Please design the frame around the touch screen of a laboratory instrument. It fills the gap between the front panel and the glass and is the panel's one colour accent.

Datum: the panel's outside face, at the centre of its opening. The panel is 3 mm thick. The opening is 184.5 x 115.5 mm at the face, with 16 mm corners, and widens to 186.3 x 117.3 mm at the back. The glass lies 8 mm behind the face. On it sits a 3 mm soft foam ring, 164 x 96 mm outside and 156.6 x 88.6 mm inside, which should be squeezed by about a third. The picture is 154 x 86 mm, and a finger must reach its edges.

The frame goes in from behind, before the display. It sees fingertips and daily wiping with 70 % ethanol. We need 600 a year.

The foam can do the fastening: if the frame is trapped between panel and foam, it needs no screws. A flange of 188 x 119 mm sits behind the panel and can't pass the opening. The body in front of it is 184 x 115 mm, leaves about 0.36 mm a side at the face and stands 0.5 mm proud.

From the front rim a funnel slopes from 179 x 110 mm down to a 156 x 88 mm window, which shows the whole picture and lets a finger slide to its edge. The funnel ends in a narrow lip 6 mm behind the face, so it presses the 3 mm foam down to 2 mm.

I mould it in coloured ABS, which stands the wiping and needs no paint. The back is cored 3.5 mm deep behind the rim to avoid a thick section. Sides have 2° of draft, and parting line and gate lie on the flange, out of sight.

The model, in FreeCAD:

```python
"""Bezel."""

import math

import FreeCAD as App
import Part
from FreeCAD import Vector

WALL = 3
SCREEN_W = 156
SCREEN_H = 88
BEZEL_W = 184
BEZEL_H = 115
BEZEL_R = 16
BEZEL_BACK_W = -5
LIP_W = -6
TAPER = 2


def rounded_rectangle(width, height, radius, z):
    """A wire centred on the z axis, drawn anticlockwise."""
    x, y = width / 2 - radius, height / 2 - radius
    arcs = []
    for i, (cx, cy) in enumerate(((x, y), (-x, y), (-x, -y), (x, -y))):
        circle = Part.Circle(Vector(cx, cy, z), Vector(0, 0, 1), radius)
        arcs.append(Part.ArcOfCircle(circle, i * math.pi / 2, (i + 1) * math.pi / 2))
    edges = []
    for arc, following in zip(arcs, arcs[1:] + arcs[:1]):
        edges.append(arc.toShape())
        edges.append(Part.LineSegment(arc.EndPoint, following.StartPoint).toShape())
    return Part.Wire(edges)


def tapered(width, height, radius, low, high):
    """A rounded block that narrows by TAPER degrees a side on its way up."""
    inset = (high - low) * math.tan(math.radians(TAPER))
    bottom = rounded_rectangle(width, height, radius, low)
    top = rounded_rectangle(width - 2 * inset, height - 2 * inset, radius - inset, high)
    return Part.makeLoft([bottom, top], True, True)


def funnel(rim, top, lip, low):
    """A ruled loft from the bezel's rim down to the screen's outline."""
    upper = rounded_rectangle(BEZEL_W - rim, BEZEL_H - rim, BEZEL_R - rim / 2, top)
    lower = rounded_rectangle(SCREEN_W + lip, SCREEN_H + lip, 2 + lip / 2, low)
    return Part.makeLoft([upper, lower], True, True)


back = tapered(BEZEL_W + 4, BEZEL_H + 4, BEZEL_R + 2, BEZEL_BACK_W, -WALL)
front = tapered(BEZEL_W, BEZEL_H, BEZEL_R, -WALL, 0.5)
bezel = back.fuse(front).removeSplitter()
bezel = bezel.cut(tapered(BEZEL_W - 4, BEZEL_H - 4, BEZEL_R - 2, BEZEL_BACK_W, BEZEL_BACK_W + 3.5))

# the funnel down to the gasket
bezel = bezel.fuse(funnel(8, -1.5, 3, LIP_W)).removeSplitter()
bezel = bezel.cut(funnel(5, 0.5, 0, LIP_W + 1.6))

screen = Part.Face(rounded_rectangle(SCREEN_W, SCREEN_H, 2, LIP_W))
bezel = bezel.cut(screen.extrude(Vector(0, 0, -LIP_W)))

result = bezel.removeSplitter()
Part.show(result)
```
